We need the input gear of a right-angle drive, meshing at 90° and 1:1 with a partner of the same size and opposite hand. It passes 40 Nm at most, at up to 4,000 rpm, in grease. Heights are from the crossing of the axes: a 28 mm locknut bears on the gear's lower face at 18 mm, and a 25 × 35 mm shim on its upper face at 32.5 mm. The shaft is 20 mm thick, ground to +0.011/0, with a 6 × 6 × 14 mm key that stands 2.5 mm out of it. The surrounding bore is 52 mm wide up to 26 mm and 47 mm above that. The maker builds 1,000 drives a year, with one of these in each.

The 52 mm bore sets the size: 16 teeth of module 3 make a gear 50.6 mm across, with 0.7 mm to spare all round. The face is 11 mm wide. At the mean radius of 20.1 mm, 40 Nm puts 1,990 N on the teeth. A 35° spiral lets the teeth engage gradually.

Tooth flanks need a hard skin, so the gear is 20MnCr5: turned, broached, milled on five axes and carburised. Bore and back are then ground, and the pair is lapped together. The flanks are crowned by about 0.015 mm, so that small errors of alignment don't load the tooth ends.

The key bears 4,000 N / (14 × 2.5 mm) = 114 MPa. Its slot leaves about 1.5 mm of metal under the tooth roots at the small end. A 30 mm boss, 1.5 mm high, is the only part of the back that meets the shim.

The part in CadQuery (millimetres):

```python
"""Driving gear."""

from math import acos, asin, atan, cos, log, pi, radians, sin, sqrt, tan
import cadquery as cq

KEY_W = 6
HUB_KEY_DEEP = 2.8
TEETH, MODULE, FACE_W, SPIRAL, PRESSURE, BACKLASH, CROWN = 16, 3, 11, 35, 20, 0.06, 0.015
PITCH_CONE, TIP_CONE, FORM_CONE, ROOT_CONE = 45, 49, 41.5, 39.7
CONE_DISTANCE = TEETH * MODULE / 2 / sin(radians(PITCH_CONE))
GEAR_D, GEAR_BACK_D, HUB_D, GEAR_BORE, BORE_EDGE = 50.6, 41, 32, 20, 0.3
DRIVING_BOSS_D = 30
BOSS_L = 1.5
GEAR_SEAT, GEAR_BACK = 18, 32.5  # its two faces, from the apex
DRIVING_HAND = 1  # turning anticlockwise, a right-hand driver thrusts out of mesh
SLOT_ANGLE = 35
DRIVING_PHASE = -SLOT_ANGLE


def half_section(*points):
    """Half section of a turned piece from (diameter, z) corners."""
    return cq.Workplane("XZ").polyline([(d / 2, z) for d, z in points]).close()


def tooth_gap(z, hand):
    """A tooth gap cut square to the axis at z: spherical involutes on a logarithmic spiral."""
    pitch, mean = radians(PITCH_CONE), CONE_DISTANCE - FACE_W / 2
    base = asin(sin(pitch) * cos(atan(tan(radians(PRESSURE)) / cos(radians(SPIRAL)))))

    def involute(cone):
        return acos(cos(cone) / cos(base)) / sin(base) - acos(tan(base) / tan(cone))

    def point(cone, side):
        cone = radians(cone)
        distance = z / cos(cone)
        play = BACKLASH + 4 * CROWN * ((distance - mean) / (FACE_W / 2)) ** 2
        angle = hand * tan(radians(SPIRAL)) / sin(pitch) * log(distance / mean)
        angle += side * ((pi + play / MODULE) / (2 * TEETH) + involute(max(cone, radians(FORM_CONE))) - involute(pitch))
        return cq.Vector(z * tan(cone) * cos(angle), z * tan(cone) * sin(angle), z)

    cones = [FORM_CONE + (TIP_CONE + 1 - FORM_CONE) * i / 6 for i in range(7)]
    left, right = [[point(cone, side) for cone in cones] for side in (1, -1)]
    root = [point(ROOT_CONE + (FORM_CONE - ROOT_CONE) * (1 - sqrt(1 - 0.9 * s * s)) / (1 - sqrt(0.1)), s) for s in (1, 0.8, 0.45, 0, -0.45, -0.8, -1)]
    return cq.Wire.assembleEdges([
        cq.Edge.makeSpline(left[::-1]),
        cq.Edge.makeSpline(root),
        cq.Edge.makeSpline(right),
        cq.Edge.makeLine(right[-1], left[-1]),
    ])


def gear_blank(boss_d):
    """Outline from the toe over the tips to the back of the hub."""
    toe, heel = [d / cos(radians(PITCH_CONE)) for d in (CONE_DISTANCE - FACE_W, CONE_DISTANCE)]
    slope, back = tan(radians(TIP_CONE)), heel - GEAR_BACK_D / 2
    return [(2 * (toe - GEAR_SEAT), GEAR_SEAT), (2 * toe * slope / (1 + slope), toe / (1 + slope)), (GEAR_D, GEAR_D / 2 / slope),
            (GEAR_D, heel - GEAR_D / 2), (GEAR_BACK_D, back), (HUB_D, back), (HUB_D, GEAR_BACK - BOSS_L),
            (boss_d, GEAR_BACK - BOSS_L), (boss_d, GEAR_BACK)]


hand = DRIVING_HAND
phase = DRIVING_PHASE
boss_d = DRIVING_BOSS_D

blank = gear_blank(boss_d)
low, high = blank[1][1] - 1, blank[4][1] + 0.5
gap = cq.Workplane(obj=cq.Solid.makeLoft([tooth_gap(low + (high - low) * i / 6, hand) for i in range(7)]))

gear = half_section(
    (GEAR_BORE, GEAR_SEAT + BORE_EDGE), (GEAR_BORE + 2 * BORE_EDGE, GEAR_SEAT), *blank,
    (GEAR_BORE + 2 * BORE_EDGE, GEAR_BACK), (GEAR_BORE, GEAR_BACK - BORE_EDGE),
).revolve(360, (0, 0, 0), (0, 1, 0))
for i in range(TEETH):
    gear = gear.cut(gap.rotate((0, 0, 0), (0, 0, 1), phase + 360 * i / TEETH))
gear = gear.cut(
    cq.Workplane("XY").box(GEAR_BORE / 2 + HUB_KEY_DEEP, KEY_W, GEAR_BACK, centered=(False, True, False))
)

result = gear
```
